Close the bottom of a tap changer's oil vessel. The vessel is an upright glass-epoxy tube with a 300 mm bore and a 10 mm wall. Three 6.1 mm holes for dowels go through the wall, 15 mm above its lower end and 120° apart. Sooty oil inside must never mix with the clean transformer oil outside.

Datum: the tube's axis and its lower end. An M20 copper-alloy terminal goes down through the middle. Its 50 mm collar sits inside on a rubber seal, and a nut pulls it tight from below; the stem reaches 86 mm below the collar. A suction tube inside ends 45 mm above the datum and needs free flow under it.

A flashover may raise the pressure inside to 3 bar before the bursting disc opens. The terminal is live, so the base must insulate. The vessel goes through the drying oven at about 105 °C before it is filled. 120 a year.

Three bar on a 300 mm disc is 21 kN, trying to push the base out. Glue holds it: over the rim's 30 mm height the shear is only 21,200/28,300 = 0.75 MPa. Three pin holes, 6.1 mm wide and 20 mm deep, are drilled into the rim at half height as a second hold, for dowels through the tube's wall.

G10 insulates, doesn't shrink in the oven, and expands like the tube it is glued into. At 30 mm thick the plate sees about 9 MPa in bending, perhaps twice that at the middle hole, and 15 mm stays free under the suction tube.

The disc is 299.9 mm across, which leaves a thin, even glue line. The 20.2 mm hole fits the terminal, and both faces stay flat for the seal and the nut. It is cut from plate on the router.

The model, in FreeCAD:

```python
"""Vessel base."""

import math
import FreeCAD as App
import Part
from FreeCAD import Vector

STEM = 20
VESSEL_D = 320
VESSEL_BORE = 300
VESSEL_BASE_T = 30


def polar(r, angle):
    return r * math.cos(math.radians(angle)), r * math.sin(math.radians(angle))


def disc(outside, bore, thickness):
    """A disc, ring or tube on z = 0."""
    shape = Part.makeCylinder(outside / 2, thickness)
    if bore:
        shape = shape.cut(Part.makeCylinder(bore / 2, thickness))
    return shape


def drill(start, way, d, depth):
    """The room of a hole, or a round boss."""
    return Part.makeCylinder(d / 2, depth, Vector(*start), Vector(*way))


BASE_PINS, BASE_PIN_HOLE = (60, 180, 300), 6.1

part = disc(VESSEL_BORE - 0.1, STEM + 0.2, VESSEL_BASE_T)
part = part.cut([drill((*polar(VESSEL_D / 2 - 30, a), VESSEL_BASE_T / 2), (*polar(1, a), 0), BASE_PIN_HOLE, 30) for a in BASE_PINS])

result = part
Part.show(result)
```
